Behind a rover's control panel sits the chassis controller. Design its housing, open toward the panel, where it joins a flat mounting frame. Behind that frame there is room 290 mm wide, 330 high and 140 deep.

Inside goes one board, 150 × 110 mm, flat against the back on 10 mm standoffs in 4.2 mm holes. Its six M3 fixings are the corners of a 140 × 100 mm rectangle and the middles of the long sides. The panel's switches reach 34 mm in from the housing's open edge. Their leads need slack behind them, so that the panel can be held off while it is unplugged.

Cables leave toward the front through four 16 mm sockets, toward the rear through one 22 mm socket, and downward through two 16 mm sockets. Each reaches 18 mm inside. Rain and fine ash get everywhere. Two a year.

Depth is the size that matters here. The board's top lies 11.6 mm from the back and the switches take 34 mm at the front. A depth of 92 mm leaves 46 between them for plugs and looped leads.

Width and height are 230 × 270 mm. That stays inside the room behind the frame, and leaves space round the board for the socket backs on three sides. All sockets sit at half depth, 46 mm from the back. The top wall has no opening, so rain finds no way in from above.

The box is one laser-cut blank of 1.5 mm 5052-H32 with its four walls folded up and the corners welded shut. At two a year that needs no tool, and the holes for sockets and standoffs cost nothing extra in the cut: six of 16.5 mm, one of 22.5, and six of 4.2 in the back.

The model, in CadQuery:

```python
"""Control box, drawn lying on its back: z = 0 is the back's outer face and the open side looks up; x runs to the rover's rear, y to its top."""

import math

import cadquery as cq

CLEAR = {3: 3.4, 4: 4.5, 5: 5.5, 6: 6.6, 8: 9, 10: 11, 16: 16.5, 20: 20.5, 22: 22.5, 27: 27.5}
SHEET = 1.5
STANDOFF_HOLE = 4.2
CONNECTORS = {
    "Feed": (27, 0, "4 pins 40 A"), "Wheel": (22, 0, "2 pins 25 A and 8 pins 5 A"), "Console": (22, 60, "7 pins 5 A"), "Charge": (22, 120, "2 pins 25 A"),
    "Supply": (16, 0, "4 pins 10 A"), "Bus": (16, 60, "6 pins 5 A"), "Stop": (16, 120, "4 pins 5 A")}
CONTROL_BOARD = (150, 110)
BOARD_INSET = 5
CABINET = (230, 270, 92)
CABINET_SOCKETS, CABINET_SOCKET_Z = (-108, 2, 42, 112), 46
STOP_SOCKETS = (-80, 80)


def flange(width, height, t, reach=0):
    """A wall bent up from the edge of a sheet that ends at x = 0; the inner radius is one thickness.

    Above the bend it is wider by `reach` at each end.
    """
    inner = t
    outer = inner + t
    mid = math.sqrt(0.5)
    bend = (
        cq.Workplane("XZ")
        .moveTo(0, 0)
        .threePointArc((outer * mid, outer - outer * mid), (outer, outer))
        .lineTo(inner, outer)
        .threePointArc((inner * mid, outer - inner * mid), (0, t))
        .close()
        .extrude(width / 2, both=True)
    )
    wall = (
        cq.Workplane("XY", origin=(inner, 0, outer))
        .box(t, width + 2 * reach, height - outer, centered=(False, True, False))
    )
    return bend.union(wall)


def pan(size):
    """An open box whose walls meet corner to corner. Corners and bend reliefs are welded shut; the beads aren't drawn"""
    length, width, depth = size
    box = cq.Workplane("XY").box(length - 4 * SHEET, width - 4 * SHEET, SHEET, centered=(True, True, False))
    for k in range(4):
        across, along = (width, length) if k % 2 else (length, width)
        wall = flange(along - 4 * SHEET, depth, SHEET, reach=SHEET - 0.2)
        box = box.union(wall.translate((across / 2 - 2 * SHEET, 0, 0)).rotate((0, 0, 0), (0, 0, 1), 90 * k))
    return box


def drill(body, plane, places, d, depth):
    """Holes that run along the plane's normal from each place, or against it if the depth is negative."""
    return body.copyWorkplane(plane).pushPoints(places).circle(d / 2).cutBlind(depth)


def socket_hole(kind):
    return CLEAR[CONNECTORS[kind][0]]


front_wall = cq.Workplane("YZ", origin=(-CABINET[0] / 2, 0, CABINET_SOCKET_Z))
rear_wall = cq.Workplane("YZ", origin=(CABINET[0] / 2, 0, CABINET_SOCKET_Z))
bottom_wall = cq.Workplane("XZ", origin=(0, -CABINET[1] / 2, CABINET_SOCKET_Z))

box = pan(CABINET)
box = drill(box, front_wall, [(y, 0) for y in CABINET_SOCKETS[:2]], socket_hole("Bus"), SHEET)
box = drill(box, front_wall, [(y, 0) for y in CABINET_SOCKETS[2:]], socket_hole("Supply"), SHEET)
box = drill(box, rear_wall, [(CABINET_SOCKETS[0], 0)], socket_hole("Console"), -SHEET)
box = drill(box, bottom_wall, [(x, 0) for x in STOP_SOCKETS], socket_hole("Stop"), -SHEET)

# One at each corner of the board; a long board has two more, between them.
length, width = CONTROL_BOARD[0] - 2 * BOARD_INSET, CONTROL_BOARD[1] - 2 * BOARD_INSET
board_holes = [(x, y) for x in (-length / 2, 0, length / 2) for y in (-width / 2, width / 2)]
box = drill(box, cq.Workplane("XY"), board_holes, STANDOFF_HOLE, SHEET)

result = box
```
